A motor drive board hangs under a robot's aluminium deck, and its heat has to get into that deck. Design the piece between them. Take z downward from the deck, with x and y from the middle of the board.

The deck has four holes for M4 bolts on a 60 mm square. The board is 66 × 50 mm with its upper face at z = 8 and M3 holes at 58 × 42 mm. Soldered pins stand 1.9 mm out of that face. Heat leaves it over a 26 × 12 mm patch centred on (9, −8.5), through a soft pad 1 mm thick that should be squeezed by 0.15 mm.

A cover, 73 × 57 mm outside, stands at z = 5 on M3 screws at (21, 32.5) and (−21, −32.5). A 0.2 kg tray rests at z = 8 on two M3 screws at y = 42 and 49, at x = 32 on one side of the robot and −32 on the other. We build 500 robots a year with two boards each.

The faces at three heights decide the process: the piece is milled from 6061-T6 flat bar, which conducts well and takes M3 threads.

The base is a 74 × 91 mm plate, 5 mm thick, that lies flat on the deck. This leaves 1.1 mm under the soldered pins. Four 6.5 mm posts rise to z = 8 for the board. Between them an island of 26 × 12 mm rises to 7.15 mm, so the 1 mm pad is squeezed by 0.15 mm when the board is screwed down.

The M4 holes are countersunk, because the cover's long walls cross the bolts and need a flat face there.

The plate is longer at one end, where two raised seats carry the tray. Each robot side uses only the inner seat, but with both present one piece serves left and right. All M3 holes go right through, which makes them easy to tap.

The model, in CadQuery:

```python
"""Heat spreader."""

import cadquery as cq

GRID = 30
DRIVE_BOLTS = 2 * GRID
SPREADER_W, SPREADER_L, SPREADER_T, SPREADER_CORNER = 74, 91, 5, 5
SPREADER_MID = (SPREADER_L - SPREADER_W) / 2
SEAT_X, SEAT_HOLES_Y = SPREADER_W / 2 - SPREADER_CORNER, (42, 49)  # two raised seats at the front; the inner one carries the power tray
BOARD_Z = 8
BOARD_HOLES = (58, 42)
POST_D = 6.5
ISLAND_AT, ISLAND, ISLAND_CORNER, PAD_T, PAD_SQUEEZE = (9, -8.5), (26, 12), 3, 1, 0.15
ISLAND_Z = BOARD_Z - PAD_T + PAD_SQUEEZE
EARS = ((21, 32.5), (-21, -32.5))


def corners(size):
    return [(sx * size[0] / 2, sy * size[1] / 2) for sx, sy in ((1, 1), (-1, 1), (-1, -1), (1, -1))]


SEAT_HOLES = [(side * SEAT_X, y) for side in (1, -1) for y in SEAT_HOLES_Y]

spreader = (
    cq.Workplane("XY")
    .pushPoints([(0, SPREADER_MID)])
    .rect(SPREADER_W, SPREADER_L)
    .extrude(SPREADER_T)
    .edges("|Z")
    .fillet(SPREADER_CORNER)
)

seats = (
    cq.Workplane("XY", origin=(0, 0, SPREADER_T))
    .pushPoints([(side * SEAT_X, sum(SEAT_HOLES_Y) / 2) for side in (1, -1)])
    .slot2D(SEAT_HOLES_Y[1] - SEAT_HOLES_Y[0] + 2 * SPREADER_CORNER, 2 * SPREADER_CORNER, 90)
    .extrude(BOARD_Z - SPREADER_T)
)

island = (
    cq.Workplane("XY")
    .pushPoints([ISLAND_AT])
    .rect(*ISLAND)
    .extrude(ISLAND_Z)
    .edges("|Z")
    .fillet(ISLAND_CORNER)
)

posts = cq.Workplane("XY").pushPoints(corners(BOARD_HOLES)).circle(POST_D / 2).extrude(BOARD_Z)

holes = (
    cq.Workplane("XY")
    .pushPoints([*corners(BOARD_HOLES), *EARS, *SEAT_HOLES])
    .circle(1.5)  # M3
    .extrude(BOARD_Z)
)

result = (
    spreader.union(seats)
    .union(island)
    .union(posts)
    .cut(holes)
    .copyWorkplane(cq.Workplane("XY", origin=(0, 0, SPREADER_T)))
    .rarray(DRIVE_BOLTS, DRIVE_BOLTS, 2, 2)
    .cskHole(4.5, 9, 90)  # ISO 10642 M4
)
```
